Halfway up each side of an air dryer's cabinet, the front and rear corners must be tied together behind a removable side panel. One design should serve left and right. Measured in mm from a point on the panel's inner face, midway across it and 26.3 mm above its middle, y to the rear, z up:
- The corner sheets reach in to y ±132.5, flush with the panel. Each has two 5.1 mm holes at y ±140.5, z ±18.
- Two M5 screws hold the panel here, at y ±120.5, z 0. They are driven from outside, with no hand behind.
- On the left, a vertical 28 mm air pipe passes at y −104.5, its axis 23.2 mm inside the panel.
- On the right, a pocket in foam insulation takes the rear end: reaching 13 mm in from the panel, 56 mm high, ending at y 153.5.
- The frame must keep its shape with the panel off.
- Damp, dusty rooms, 5 to 40 °C.
- 2400 a year.

A shallow channel does this: 1.2 mm galvanised sheet, laser cut and folded, 303 mm long and 54 mm high. It laps 19 mm behind each corner sheet, enough for the two rivets there.

The 12 mm flanges stiffen it, but the air pipe's wall is only 23.2 − 14 = 9.2 mm from the panel. A full flange would run 2.8 mm into it. Both flanges therefore stop 80 mm short of the front end, 19 mm behind the pipe, and only the flat web passes.

The panel's screws need captive nuts, so the web has two 6.4 mm holes for M5 clinch nuts. Their 0.9 mm shanks end within the 1.2 mm sheet, and the panel lies flat on it.

Holes and flanges are symmetrical about the rail's long axis. Turned over, the same rail fits the other side.

CAD program (OpenSCAD, mm):

```openscad
// Side rail. Its web lies against the panel at z = 0; x runs to the rear and z into the cabinet,
// and y points up on the left side, down on the right.

$fn = 96;

FRAME_SHEET = 1.2;  // thickness of the sheet
SIDE_SCREW_SPAN = 241;
SIDE_RIVET_SPAN = 281;
RAIL_RIVET_PITCH = 36;
RAIL_LENGTH = 303;
RAIL_HEIGHT = 54;
RAIL_FLANGE = 12;
RAIL_NOTCH = 80;  // the flanges end so far from the front, clear of the air pipe
RIVET_HOLE = 4.9;
CLINCH_HOLE = 6.4;
SIDES = [1, -1];
eps = 0.01;

bend = 2 * FRAME_SHEET;  // outer radius of a bend
flat = RAIL_HEIGHT / 2 - bend;  // from the middle to the start of a bend

// Points of a bend's arc, from the sheet up to the flange.
function bend_arc(r) = [
    for (i = [0 : $fn / 4])
        let (a = -90 + i * 360 / $fn)
        [flat + r * cos(a), bend + r * sin(a)]
];

function reversed(points) = [for (i = [len(points) - 1 : -1 : 0]) points[i]];

// Cross section of the sheet with its two flanges, bent one thickness inside.
module tray_section() {
    side = concat(
        bend_arc(bend),
        [[RAIL_HEIGHT / 2, RAIL_FLANGE], [RAIL_HEIGHT / 2 - FRAME_SHEET, RAIL_FLANGE]],
        reversed(bend_arc(FRAME_SHEET))
    );
    polygon(concat(side, [for (p = reversed(side)) [-p[0], p[1]]]));
}

// A round hole through the sheet.
module drill(d, x, y) {
    translate([x, y, -eps])
        cylinder(d = d, h = FRAME_SHEET + 2 * eps);
}

difference() {
    rotate([90, 0, 90])
        linear_extrude(height = RAIL_LENGTH, center = true)
            tray_section();

    // Notches in the flanges
    for (m = [0, 1])
        mirror([0, m, 0])
            translate([-RAIL_LENGTH / 2 - eps, flat, -eps])
                cube([RAIL_NOTCH + eps, RAIL_HEIGHT / 2, RAIL_FLANGE + 2 * eps]);

    for (a = SIDES, b = SIDES)
        drill(RIVET_HOLE, a * SIDE_RIVET_SPAN / 2, b * RAIL_RIVET_PITCH / 2);

    for (s = SIDES)
        drill(CLINCH_HOLE, s * SIDE_SCREW_SPAN / 2, 0);
}
```
